A servo motor hangs from this part, which also carries its front bearing. z runs rearwards from the mounting face.
- Machine: 80 mm square face, 70 h7 pilot 3 mm high, four M6 bolts on a 90 mm circle, heads behind.
- Bearing 47 x 14, front face at z = 5.5: 597 N radial, 207 N forward, 87 N rearward.
- Bearing cap: 65 mm brim landing at z = 4.5, 46.9 mm spigot, three M3 screws on a 57 mm circle at 0, 120 and 240°.
- Frame: starts at z = 15.5, bore 72 mm, sealed by a 69 x 1.5 O-ring. Its outline is 80 mm square, corners cut back to 25 mm from the axis.
- Four M4 screws from the rear, at (35.5, 21) and its quarter turns, end at z = 9.
- Winding: starts at z = 21.7, or 22.6 within 27 mm radius.
- Peak torque 7.16 N m. 20,000 a year.

The volume pays for a die, and A380 casts the ribs and pockets for nothing. Pilot and bearing seat both open to the front, so one chucking can turn them true to each other. The frame's spigot is turned from the other side.

The bolting plate is 8 mm thick, with a small blend where the body rises from its ears. Behind the bearing a shoulder with a 41 mm bore takes rearward thrust on the outer ring. Its hub ends at z = 22, 0.6 mm short of the winding.

Between hub and spigot the metal is cored out to z = 7. The cap's M3 threads run from z = 4.5 to 11.5 and would break into that pocket, so three of the six ribs carry them. The M4 threads are 9 mm deep, of which the screws use 6.5 mm. The spigot has 0.04 mm of play, and its groove leaves 1.2 mm for the 1.5 mm O-ring: 20% squeeze.

CAD program (CadQuery, mm):

```python
"""Front flange."""

import math
import cadquery as cq

SIDE = 80
RELIEF_AT = 25  # from the axis to the flanks of the corner reliefs
RELIEF_R = 7
EDGE_R = 1.5
FRAME_Z = 15.5
TIE_AT = (35.5, 21)  # one of four tie screws, a quarter turn apart
STOCK = 0.5  # on each machined face
DRAFT = 1
CORE_DRAFT = 3
LEAD_IN = 0.5
RIBS = 6
RIB_W = 5.4
PITCH = {2: 0.4, 3: 0.5, 4: 0.7, 5: 0.8}
FRONT_BEARING = (20, 47, 14, 28.6)  # 6204
FRONT_BEARING_Z = 5.5
PLATE_T = 8
PLATE_R = 7
PLATE_BLEND = 1  # where the body rises from the plate's ears
BOLT_CIRCLE = 90
BOLT_HOLE = 7
PILOT_D = 70
PILOT_H = 3
RECESS = (32.9, 4.5)  # inside the pilot: radius as cast, turned out to 33.4, and finished floor
FLANGE_POCKET = (26.5, 33.4, 7)  # inner and outer radius, floor
CORNER_CORE_AT = (35.9, 15)
FLANGE_SEAT_END = FRONT_BEARING_Z + FRONT_BEARING[2]
FLANGE_LIP = (41, 22)  # bore and end of the shoulder behind the bearing
TIE_TAP = (9, 11)  # thread and drill depth
RETAINER_CIRCLE = 57
RETAINER_TAP = (7, 8.5)  # thread and drill depth
FRONT_BORE = 72
SPIGOT_PLAY = 0.04
SPIGOT_H = 4
RING_GROOVE = (1, 2, 1.2)  # from the shoulder, width, depth


def polar(r, angle):
    return r * math.cos(math.radians(angle)), r * math.sin(math.radians(angle))


def lean(height, angle=DRAFT):
    """How far a drafted wall leans over its height."""
    return height * math.tan(math.radians(angle))


def pinwheel(x, y):
    return [(x, y), (-y, x), (-x, -y), (y, -x)]


BOLT_HOLES = [polar(BOLT_CIRCLE / 2, a) for a in range(45, 360, 90)]
TIE_HOLES = pinwheel(*TIE_AT)
RETAINER_HOLES = [polar(RETAINER_CIRCLE / 2, a) for a in range(0, 360, 120)]


def outline(points):
    """A polygon through (u, v) or (u, v, corner radius)."""
    sketch = cq.Sketch().polygon([p[:2] for p in [*points, points[0]]])
    for u, v, r in (p for p in points if len(p) == 3):
        sketch = sketch.reset().vertices(cq.selectors.NearestToPointSelector((u, v, 0))).fillet(r)
    return sketch.reset()


def turned(points):
    """A round piece from half its section, as (radius, z)."""
    return cq.Workplane("XZ").placeSketch(outline(points)).revolve()


def drafted(bottom, top, z, height):
    """A solid with straight drafted walls between two level outlines."""
    return (
        cq.Workplane("XY", origin=(0, 0, z))
        .placeSketch(bottom, top.moved(cq.Location(cq.Vector(0, 0, height))))
        .loft(ruled=True)
    )


def body_corners(inset=0):
    """The square with relieved corners."""
    side, relief = SIDE / 2 - inset, RELIEF_AT - inset
    quarter = [(side, relief, EDGE_R - inset), (relief, relief, RELIEF_R + inset), (relief, side, EDGE_R - inset)]
    return [(*pinwheel(x, y)[k], r) for k in range(4) for x, y, r in quarter]


def ribbed_pocket(inner, outer, inset=0):
    """One of the pockets between a bearing hub and its rim, parted by ribs that take the screws."""
    inner, outer, half_rib = inner + inset, outer - inset, RIB_W / 2 + inset
    step = 360 / RIBS
    a_in = math.degrees(math.asin(half_rib / inner))
    a_out = math.degrees(math.asin(half_rib / outer))
    return (
        cq.Sketch()
        .segment(polar(inner, a_in), polar(outer, a_out))
        .arc(polar(outer, a_out), polar(outer, step / 2), polar(outer, step - a_out))
        .segment(polar(outer, step - a_out), polar(inner, step - a_in))
        .arc(polar(inner, step - a_in), polar(inner, step / 2), polar(inner, a_in))
        .assemble()
        .reset()
        .vertices()
        .fillet(2 - inset)
        .reset()
    )


def tapped_hole(size, thread, drilled):
    """A blind tapped hole, down from z = 0, with the drill's point."""
    r = (size - PITCH[size]) / 2
    return turned([(0, 0), (size / 2, 0), (size / 2, -thread), (r, -thread), (r, -drilled), (0, -drilled - lean(r, 20))])


def spigot_contour(bore, shoulder):
    """A spigot with its O-ring groove, from its end to the shoulder."""
    r = (bore - SPIGOT_PLAY) / 2
    start, width, depth = RING_GROOVE
    steps = [(r - 0.3, SPIGOT_H), (r, SPIGOT_H - 0.3), (r, start + width), (bore / 2 - depth, start + width),
             (bore / 2 - depth, start), (r, start), (r, 0)]
    return [(radius, shoulder + height) for radius, height in steps]


def plate_blend():
    """The blend in one corner relief, where the body rises from the plate's ear."""
    flank, end = RELIEF_AT - lean(PLATE_T + STOCK), SIDE / 2 - EDGE_R - 0.3
    corner_r = RELIEF_R + lean(PLATE_T + STOCK)
    root = (
        cq.Workplane("XY", origin=(0, 0, PLATE_T))
        .moveTo(end, flank)
        .lineTo(flank + corner_r, flank)
        .tangentArcPoint((-corner_r, corner_r))
        .lineTo(flank, end)
        .wire()
    )
    r = PLATE_BLEND + 0.01
    mid = PLATE_BLEND - r * math.sqrt(0.5)
    return (
        cq.Workplane(cq.Plane(origin=(end, flank, PLATE_T), xDir=(0, 1, 0), normal=(1, 0, 0)))
        .moveTo(-0.5, -0.5)
        .lineTo(PLATE_BLEND, -0.5)
        .lineTo(PLATE_BLEND, PLATE_BLEND - r)
        .threePointArc((mid, mid), (PLATE_BLEND - r, PLATE_BLEND))
        .lineTo(-0.5, PLATE_BLEND)
        .close()
        .sweep(root)
    )


def flange_casting():
    recess_r, floor = RECESS
    hub_r, rim_r, pocket_z = FLANGE_POCKET
    seat_r, lip_r = FRONT_BEARING[1] / 2 - STOCK, FLANGE_LIP[0] / 2
    pilot_r, spigot_r = PILOT_D / 2 + STOCK, FRONT_BORE / 2 + STOCK
    front, end = -PILOT_H - STOCK, FRAME_Z + SPIGOT_H

    casting = (
        cq.Workplane("XY", origin=(0, 0, -STOCK))
        .placeSketch(cq.Sketch().rect(SIDE, SIDE).vertices().fillet(PLATE_R).reset())
        .extrude(PLATE_T + STOCK, taper=DRAFT)
    )
    body_h = FRAME_Z + 2 * STOCK
    casting = casting.union(drafted(outline(body_corners()), outline(body_corners(lean(body_h))), -STOCK, body_h))
    blend = plate_blend()
    for k in range(4):
        casting = casting.union(blend.rotate((0, 0, 0), (0, 0, 1), 90 * k))
    casting = casting.union(turned([(0, front), (pilot_r, front), (pilot_r + 0.15, -STOCK),
                                    (spigot_r + 0.2, FRAME_Z + STOCK), (spigot_r, end), (0, end)]))
    casting = casting.union(turned([(0, end), (hub_r - 0.3, end), (hub_r - 0.5, FLANGE_LIP[1], 1), (0, FLANGE_LIP[1])]))

    # cored from the front: recess, bearing seat and the bore of its shoulder
    casting = casting.cut(turned([(0, front), (recess_r + 0.2, front), (recess_r - 0.2, floor - STOCK, 0.8),
                                  (seat_r + 0.1, floor - STOCK), (seat_r - 0.6, FLANGE_SEAT_END - STOCK, 0.8),
                                  (lip_r + 0.3, FLANGE_SEAT_END - STOCK), (lip_r, FLANGE_LIP[1]), (0, FLANGE_LIP[1])]))

    depth = end - pocket_z
    pocket = (
        drafted(ribbed_pocket(hub_r, rim_r, lean(depth, CORE_DRAFT)), ribbed_pocket(hub_r, rim_r), pocket_z, depth)
        .faces("<Z")
        .edges()
        .fillet(1)
    )
    for k in range(RIBS):
        casting = casting.cut(pocket.rotate((0, 0, 0), (0, 0, 1), 360 / RIBS * k))

    top = cq.Workplane("XY", origin=(0, 0, FRAME_Z + STOCK))
    round_core = top.center(*CORNER_CORE_AT).circle(2).extrude(-13, taper=2)
    long_core = top.center(CORNER_CORE_AT[1] + 3, CORNER_CORE_AT[0]).slot2D(10, 4).extrude(-13, taper=2)
    for k in range(4):
        for core in (round_core, long_core):
            casting = casting.cut(core.rotate((0, 0, 0), (0, 0, 1), 90 * k))
    return casting


FLANGE_FACE = [(RECESS[0] - 1, -PILOT_H), (PILOT_D / 2 - LEAD_IN, -PILOT_H), (PILOT_D / 2, LEAD_IN - PILOT_H), (PILOT_D / 2, 0), (SIDE * 0.7, 0)]
FLANGE_SEAT = [(RECESS[0] + 0.5, -PILOT_H), (RECESS[0] + 0.5, RECESS[1], 0.4), (FRONT_BEARING[1] / 2 + LEAD_IN, RECESS[1]),
               (FRONT_BEARING[1] / 2, RECESS[1] + LEAD_IN),
               (FRONT_BEARING[1] / 2, FLANGE_SEAT_END), (FLANGE_LIP[0] / 2 - 1, FLANGE_SEAT_END)]
FLANGE_SPIGOT = [*spigot_contour(FRONT_BORE, FRAME_Z), (SIDE * 0.6, FRAME_Z)]

flange = (
    flange_casting()
    .cut(turned([*FLANGE_FACE, (FLANGE_FACE[-1][0], -5), (FLANGE_FACE[0][0], -5)]))
    .cut(turned([(0, -PILOT_H), *FLANGE_SEAT, (0, FLANGE_SEAT_END)]))
    .cut(turned([*FLANGE_SPIGOT, (FLANGE_SPIGOT[-1][0], 25), (FLANGE_SPIGOT[0][0], 25)]))
    .cut(cq.Workplane("XY").pushPoints(BOLT_HOLES).circle(BOLT_HOLE / 2).extrude(2 * PLATE_T, both=True))
)

retainer_hole = tapped_hole(3, *RETAINER_TAP).rotate((0, 0, 0), (1, 0, 0), 180)
for x, y in RETAINER_HOLES:
    flange = flange.cut(retainer_hole.translate((x, y, RECESS[1])))

tie_hole = tapped_hole(4, *TIE_TAP)
for x, y in TIE_HOLES:
    flange = flange.cut(tie_hole.translate((x, y, FRAME_Z)))

result = flange
```
